This part is the floor of a getter pump's cartridge, which must pass a 101.8 mm bore. Measured from the pump's axis, with 0° through one of six getter stacks, it rests on three standoffs at 42 mm radius (90°, 210°, 330°) and carries three 5 mm posts at 38 mm (0°, 120°, 240°), all for M2.5 countersunk screws. Three 3 mm tie rods stand at 42 mm (30°, 150°, 270°) on M2 screws. Six sheet shields each put two feet, 1.3 × 0.5 mm and 1.8 mm long, at 39.4 mm radius and 25.6° either side of each stack's radius, and are welded there. Wiring reaches down through the middle within 25 mm of the axis. A post brings up to 4 N. It works in ultra-high vacuum with a 450 °C bake; 200 are needed yearly.

All the neighbours meet two parallel faces, so a flat plate does the job. I laser-cut it from 2 mm 316L, then drill and countersink; at 200 a year that needs no special tooling.

The outline is a hexagon 90 mm across flats with 20 mm corner radii. It measures 97.7 mm over the corners and passes the bore with 2 mm to spare on each side. The 64 mm opening clears the wiring and leaves a land 13 mm wide at the flats.

A post stands 21 mm from its nearest standoff. There 4 N × 21 mm bends a section of 7.4 × 2 mm, net of the countersink, at about 17 MPa.

Standoff screws enter from above, so the cartridge can be released from its open side. Post and tie-rod screws enter from below. The shields' feet drop into round 1.5 mm holes and end 0.2 mm short of the underside.

The model, in FreeCAD:

```python
"""Lower frame."""

from math import cos, radians, sin
import FreeCAD as App
import Part
from FreeCAD import Vector

SCREWS = {2: (0.4, 2.4, 3.8, 4.6, 1.9), 2.5: (0.45, 2.9, 4.7, 5.6, 2.8), 3: (0.5, 3.4, 5.5, 6.4, 3.1)}
POST_M = 2.5
ROD_M = 2
STACKS = 6
STACK_R = 31
HEX_AF, HEX_CORNER, PLATE_T = 90, 20, 2  # 97.7 over the corners, flush with the shields
VALLEY_R, TIE_ANGLE, STANDOFF_ANGLE = 42, 30, 90
FRAME_BORE = 64
SHEET_T = 0.5
SHIELD_R = 17.9
TAB_PLAY = 0.2
FOOT_TAB_W = 1.3
FOOT_TAB_ANGLE = 75
POST_R = 38


def polar(r, angle):
    return r * cos(radians(angle)), r * sin(radians(angle))


def circle_of(r, count, start=0):
    return [polar(r, start + 360 / count * k) for k in range(count)]


def on_stack(k, x, y):
    """A point of stack k, in the cage's coordinates."""
    p = App.Rotation(Vector(0, 0, 1), 360 / STACKS * k).multVec(Vector(STACK_R + x, y, 0))
    return p.x, p.y


def tab_places(angle):
    """Where the shields' tabs meet a plate."""
    return [on_stack(k, *polar(SHIELD_R - SHEET_T / 2, side * angle)) for k in range(STACKS) for side in (1, -1)]


TIES = circle_of(VALLEY_R, 3, TIE_ANGLE)
STANDOFFS = circle_of(VALLEY_R, 3, STANDOFF_ANGLE)
POSTS = circle_of(POST_R, 3)


def hexagon():
    corners = [Vector(x, y, 0) for x, y in circle_of(HEX_AF / 2 / cos(radians(180 / STACKS)), STACKS)]
    outline = Part.Face(Part.makePolygon(corners + corners[:1]))
    plate = outline.extrude(Vector(0, 0, PLATE_T))
    upright = [e for e in plate.Edges if abs(e.CenterOfMass.z - PLATE_T / 2) < 0.01]
    return plate.makeFillet(HEX_CORNER, upright)


def countersunk(piece, thread, places, z, from_below=False):
    """Countersunk screw holes in a piece."""
    _, hole, _, sink, _ = SCREWS[thread]
    inward = Vector(0, 0, 1 if from_below else -1)
    for x, y in places:
        p = Vector(x, y, z)
        piece = piece.cut(Part.makeCylinder(hole / 2, PLATE_T, p, inward))
        piece = piece.cut(Part.makeCone(sink / 2, hole / 2, (sink - hole) / 2, p, inward))
    return piece


frame = hexagon().cut(Part.makeCylinder(FRAME_BORE / 2, PLATE_T))
frame = countersunk(frame, POST_M, STANDOFFS, PLATE_T)
frame = countersunk(frame, POST_M, POSTS, 0, from_below=True)
frame = countersunk(frame, ROD_M, TIES, 0, from_below=True)
for x, y in tab_places(FOOT_TAB_ANGLE):
    frame = frame.cut(Part.makeCylinder((FOOT_TAB_W + TAB_PLAY) / 2, PLATE_T, Vector(x, y, 0)))

result = frame.removeSplitter()
Part.show(result)
```
